- Cover for a knee hinge on a leg brace. It keeps fingers, trousers and dust out of the gap, and grease in.
- Datum: the hinge pin's centre, with the leg straight.
- Lower member: a round body, 16 mm across, from 49 mm below the pin to 9.5 mm above, leaning 3° from the stem.
- Upper member: an upright stem, 6 mm across, bare up to 34 mm above the pin, where a wider socket begins. Its back has a flat, 0.7 mm deep, from 16.5 to 32 mm above the pin. Below the flat a stop heel, 4.4 mm wide, stands out to 6 mm behind the pin, up to 13.7 mm above it.
- Motion: the stem folds back by 125° at every squat. It then lies as close as 2.8 mm to the body, and the heel lands on a ledge in the body's back, 12 mm below the pin.
- The cover must not stop or noticeably load the hinge, which gives only about 1 N m.
- The wearer's skin is 17 mm from the pin's centre.
- It goes on from the stem's end before the socket is fitted. Sweat, skin contact.
- 2,000 a year.

With about 1 N m in the hinge, a stiff cover would eat the push. So it is thin silicone, which stretches far, stands sweat and is kind to skin. Compression moulding gives the undercut ribs, because the soft part peels off its core.

Five ribs at 7 mm pitch, from 21 mm below the pin to 7 mm above, supply length on the side that opens and fold on the side that closes. They are 23.5 mm across, so 5 mm stays free to the skin. Their roots stand 0.4 mm clear of the body and can slide on it.

Below the ribs a plain sleeve runs to the body's foot. It is moulded at 15.5 mm for the 16 mm body and grips by stretch. The neck, 5.5 mm for the 6 mm stem, follows the stem's 3° and ends at the socket; its last 2 mm close on the full round above the flat. No clamps are needed.

Walls are 1.2 mm, and 1 mm at the neck. One layer of each, 2.2 mm, fits where stem and body close to 2.8 mm, but none fits under the heel: 1.2 mm of silicone caught there, where the heel closes on the sloping ledge with a lever of 12 mm, would stop the hinge about 6° short and could be cut. That the ribs fold clear of this gap and of the heel is to be tested. With the leg straight, the heel's corners stand 0.9 mm beyond the moulded inside of the cone between ribs and neck, which stretches by about 4% round them; the test must show that they don't wear through it.

The part in build123d (millimetres):

```python
"""Outer bellows. The origin is the pin's centre. z runs up along the lower member, here called the fork, so the stem leans 3° toward -x; it folds back toward +y."""

import math
from build123d import *

OUTER, INNER = SIDES = (-1, 1)
LEAN = {OUTER: 3, INNER: 15}  # degrees between fork and stem, at the knee's outer and inner hinge; this cover is for the outer one
SOCKET_Z = 34
STEM_D = 6
FORK_D = 16
FORK_L = 49
BOOT_WALL, NECK_WALL, BOOT_GRIP, BOOT_ROOM = 1.2, 1, 0.25, 0.4  # sleeve and neck grip; the ribs stand clear of the fork
RIB_D, RIB_PITCH, RIBS, RIB_CREST, RIB_ROOT = 23.5, 7, 5, 1.7, 1.5
NECK_Z = 17


def polar(r, degrees):
    return Vector(r, 0).rotate(Axis.Z, degrees)


def turns(wheels, start, end):
    """For a band round wheels: each wheel's centre and radius, the angle where the band meets it, and the angle it turns."""
    heads = [start + math.copysign(90, wheels[0][2])]
    for a, b in zip(wheels, wheels[1:]):
        heads.append(math.degrees(math.atan2(b[1] - a[1], b[0] - a[0]) - math.asin((b[2] - a[2]) / math.dist(a[:2], b[:2]))))
    heads.append(end + math.copysign(90, wheels[-1][2]))
    if not wheels[0][2]:  # straight ends
        heads[0], heads[-1] = heads[1], heads[-2]
    return [(Vector(x, y), r, a - 90, (b - a) % math.copysign(360, r)) for (x, y, r), a, b in zip(wheels, heads, heads[1:])]


def band_side(route, right):
    """The lines and arcs of a band, so far to the right of its middle."""
    edges, last = [], None
    for centre, r, meets, turn in turns(*route):
        a, b, c = (centre + polar(r + right, meets + turn * f) for f in (0, 0.5, 1))
        edges += [Edge.make_line(last, a)] if last is not None else []
        edges += [Edge.make_three_point_arc(a, b, c)] if r else []
        last = c
    return edges


def boot_form(side, outside):
    """The boot's outside or inside as a solid: sleeve and ribs along the fork, the neck along the stem."""
    sleeve, root = ((FORK_D + BOOT_WALL) / 2 + room for room in (-BOOT_GRIP, BOOT_ROOM))
    wheels = [(sleeve, -FORK_L, 0)]
    for k in range(RIBS):
        z = RIB_PITCH * (k + 2 - RIBS)
        wheels += [((root if k else sleeve) + RIB_ROOT, z - RIB_PITCH / 2, -RIB_ROOT), ((RIB_D - BOOT_WALL) / 2 - RIB_CREST, z, RIB_CREST)]
    wall = band_side(([*wheels, (root, RIB_PITCH * 1.4, 0)], 0, 0), BOOT_WALL * (outside - 0.5))
    foot, shoulder = wall[0] @ 0, wall[-1] @ 1
    with BuildPart() as form:
        with BuildSketch(Plane.XZ):
            with BuildLine():
                add(wall)
                Polyline(shoulder, (0, shoulder.Y), (0, foot.Y), foot)
            make_face()
        revolve()
        with BuildSketch(Plane.XY.offset(shoulder.Y)):
            Circle(shoulder.X)
        with BuildSketch(Plane(Rot(0, -LEAN[side], 0)).offset(NECK_Z + outside / 2)) as neck:
            Circle(STEM_D / 2 - BOOT_GRIP + NECK_WALL * outside)
        loft()
        extrude(neck.sketch, SOCKET_Z - NECK_Z - outside / 2)
    return form.part


side = OUTER

with BuildPart() as bellows:
    add(boot_form(side, True))
    add(boot_form(side, False), mode=Mode.SUBTRACT)

result = bellows.part
```
